The base of a vibratory bowl drive is the mass that a 15 kg bowl shakes against; it must outweigh the bowl. Heights are from its underside, angles about its axis.
- Below: three rubber mounts with M8 x 23 studs, radius 108 mm, at 30, 150 and 270°.
- Spring seats stand at 22 mm height, radius 120 mm, at 90, 210 and 330°; each takes two M8 screws from below, 20 mm apart.
- Between them, at the same height: a 1 mm shim with a magnet foot 136 x 70 mm on it, M8 screws 58 mm each side of the axis along x, and an M6 earth screw at x 40, y -75.
- Two half-round covers, 330 mm inside, 1 mm thick, stand at 42 mm height; M4 screws at 49 mm, at 20, 160, 200 and 340°.
- An M12 cable gland at 270°, 31 mm up.
- 90 a year.

Weight is wanted here, and so is a dish with a rim. Turned from a solid disc 336 mm across and 56 mm high, more than half would be chips. At 90 a year a sand casting in grey iron pays for its pattern and comes to about 17 kg, against the bowl's 15.

The floor is 22 mm thick. It is milled, since springs and magnet must stand on one level. Hollows over the mounts leave 14 mm of thread for their studs. The outside has 1.5° of draft up to the shoulder at 42 mm, which carries the covers. Above it a spigot, milled to 329.6 mm, centres them with 0.4 mm of play and takes their M4 screws. The gland's hole fits between floor and shoulder.

An upright inner wall, 34 mm high, would tear the sand as the pattern is drawn. So this wall has 1.5° of draft too, and opens from 306 mm at the floor to 307.8 mm at the rim.

For milling, the casting is held by its mount holes. The spring screws' heads bear on the cast underside, which I accept.

CAD program (CadQuery, mm):

```python
"""Feeder base. z = 0 is the foot of the rubber mounts, 20 mm below the base's underside."""

import math
import cadquery as cq

CLEAR = {3: 3.4, 4: 4.5, 5: 5.5, 6: 6.6, 8: 9, 10: 11, 12: 13}  # clearance holes
MOUNT_H = 20
MOUNT_R = 108
BASE_D, BASE_FLOOR, BASE_SHOULDER, BASE_TOP, BASE_INSIDE_D, BASE_DRAFT = 336, 42, 62, 76, 306, 1.5
SPIGOT_D, GLAND_Z, WELL_D, WELL_DEPTH = 329.6, 51, 28, 8
COVER_SCREW_Z = 69
COVER_SCREW_ANGLES = (20, 160, 200, 340)
PACK_R = 120
PACK_ANGLES = (90, 210, 330)
MOUNT_ANGLES = (30, 150, 270)
SEAT_SCREW = 10
COIL_SCREW = 58
BASE_EARTH = (40, -75)
UP = (0, 0, 1)
SIDES = (-1, 1)


def polar(r, angle, z=0.0):
    return (r * math.cos(math.radians(angle)), r * math.sin(math.radians(angle)), z)


def turned(profile):
    """A profile of (radius, z) revolved about z."""
    return cq.Workplane("XZ").polyline(profile).close().revolve(360, (0, 0, 0), (0, 1, 0))


def seat_screws():
    return [cq.Vector(*polar(PACK_R, a)) + cq.Vector(*polar(s * SEAT_SCREW, a + 90)) for a in PACK_ANGLES for s in SIDES]


def base_radius(z):
    """The cast rim narrows upward by its draft."""
    return BASE_D / 2 - (z - MOUNT_H) * math.tan(math.radians(BASE_DRAFT))


def inside_radius(z):
    """The dish widens upward by the same draft."""
    return BASE_INSIDE_D / 2 + (z - BASE_FLOOR) * math.tan(math.radians(BASE_DRAFT))


def mount_well(angle):
    """Cast hollow in the floor, over a mount."""
    return cq.Solid.makeCone(WELL_D / 2, WELL_D / 2 + WELL_DEPTH / 2, WELL_DEPTH,
                             cq.Vector(*polar(MOUNT_R, angle, BASE_FLOOR - WELL_DEPTH)), cq.Vector(*UP))


def rim_plane(angle, z):
    """A plane on the outside of the rim, facing outward."""
    return cq.Workplane(cq.Plane(origin=polar(BASE_D / 2, angle, z), xDir=UP, normal=polar(1, angle)))


def make_feeder_base():
    base = turned([(0, MOUNT_H), (BASE_D / 2, MOUNT_H), (base_radius(BASE_SHOULDER), BASE_SHOULDER), (SPIGOT_D / 2, BASE_SHOULDER), (SPIGOT_D / 2, BASE_TOP),
                   (inside_radius(BASE_TOP), BASE_TOP), (BASE_INSIDE_D / 2, BASE_FLOOR), (0, BASE_FLOOR)])
    for a in MOUNT_ANGLES:
        base = base.cut(mount_well(a))

    floor = cq.Workplane("XY", origin=(0, 0, BASE_FLOOR))
    base = (
        base.copyWorkplane(floor).pushPoints(seat_screws()).hole(CLEAR[8], BASE_FLOOR - MOUNT_H)
        .copyWorkplane(floor).pushPoints([(s * COIL_SCREW, 0) for s in SIDES]).hole(8, 17)
        .copyWorkplane(floor).pushPoints([BASE_EARTH]).hole(6, 14)
        .copyWorkplane(floor).pushPoints([polar(MOUNT_R, a) for a in MOUNT_ANGLES]).hole(8, BASE_FLOOR - MOUNT_H)
    )
    for a in COVER_SCREW_ANGLES:
        base = base.copyWorkplane(rim_plane(a, COVER_SCREW_Z)).hole(4, 20)
    return base.copyWorkplane(rim_plane(270, GLAND_Z)).hole(12, 20)


result = make_feeder_base()
```
